Air displaced from a solvent waste carboy leaves through a short pipe piece between the cap insert and an outlet elbow above it. Design that piece, 2,000 a year.

Both neighbours are PP with 1/4-18 NPT female threads, hand tight at 5.8 mm. Taking the insert's top face as datum, the elbow's mouth sits 14.1 mm above it, on the same axis. Each joint is taped and drawn one turn past hand tight, with one more turn in reserve. The lower joint is tightened first, by spanner, at 900 N mm.

Stay within 10.2 mm of the axis, so that the cap can pass. The passage carries 5 L/min of air with solvent vapour, at 5 to 50 °C. The worst load is a 100 N sideways shove, 37.6 mm above the datum.

The piece is moulded in PP with 30% coupled glass fibre, to bear the shove. One turn past hand tight puts 7.2 mm of thread in each neighbour, which makes the piece 14.1 + 2 × 7.2 = 28.5 mm long. Each thread is 10.5 mm long, enough for the turn in reserve.

Between them a hexagon 15.9 mm across flats and 7.5 mm high takes the spanner. Its corners reach 9.2 mm from the axis, inside the limit.

The mould parts through the hexagon's corners, with a core pin from each end. The bore is therefore 7.2 mm in the middle and opens to 7.4 mm at the ends. Air moves through it at only 2 m/s.

The shove decides the material. At the thread root by the insert's face the stress is 100 × 37.6 / 123 mm³ = 31 MPa, about PP's yield at room temperature and half as much again as its 20 MPa or so at 50 °C. Plain PP would have no reserve against it cold and would fail it warm. Even without a bore the stress would be 26 MPa, hence the glass-filled PP, which bears about 55 MPa at 50 °C, 1.8 times the stress. That expands less than the neighbours, by about 0.03 mm across the thread from 20 to 50 °C, but the turn past hand tight draws up 0.09 mm, so the taper joints stay tight.

CAD program (OpenSCAD, mm):

```openscad
// Nipple. Its origin is the middle of the hexagon; the upper thread lies in the elbow's collar
// Material: PP with 30% coupled glass fibre; plain PP is too weak for a sideways shove when warm

$fn = 96;
eps = 0.01;

DRAFT = tan(0.5);
VENT_D = 13.62;
VENT_HAND_TIGHT = 5.8;
VENT_TAPER = 1 / 16;
NPT_LENGTH = 10.5;
NPT_CHAMFER = 0.8;
NIPPLE_BORE = 7.2;
HEX_AF = 15.9;  // across flats
HEX_H = 7.5;  // height
HEX_CHAMFER = 15;  // degrees
HEX_R = HEX_AF / 2 / cos(30);
NIPPLE_HALF = HEX_H / 2 + NPT_LENGTH;

// Radius of a male pipe thread, so far from its end.
function male_r(length) = (VENT_D + (length - VENT_HAND_TIGHT) * VENT_TAPER) / 2;

root_r = male_r(NPT_LENGTH);
chamfer_h = NPT_CHAMFER * cos(atan(VENT_TAPER / 2));  // the chamfer is measured along the taper

// Upper half of the profile, from the middle of the hexagon to the thread's end.
module section() {
    polygon([
        [NIPPLE_BORE / 2, 0],
        [root_r + HEX_H / 2 / tan(HEX_CHAMFER), 0],
        [root_r, HEX_H / 2],
        [male_r(chamfer_h), NIPPLE_HALF - chamfer_h],
        [male_r(0) - NPT_CHAMFER, NIPPLE_HALF],
        [NIPPLE_BORE / 2 + NIPPLE_HALF * DRAFT, NIPPLE_HALF]
    ]);
}

module nipple() {
    intersection() {
        rotate_extrude() {
            section();
            mirror([0, 1]) section();
        }
        cylinder(r = HEX_R, h = 2 * (NIPPLE_HALF + eps), center = true, $fn = 6);
    }
}

nipple();
```
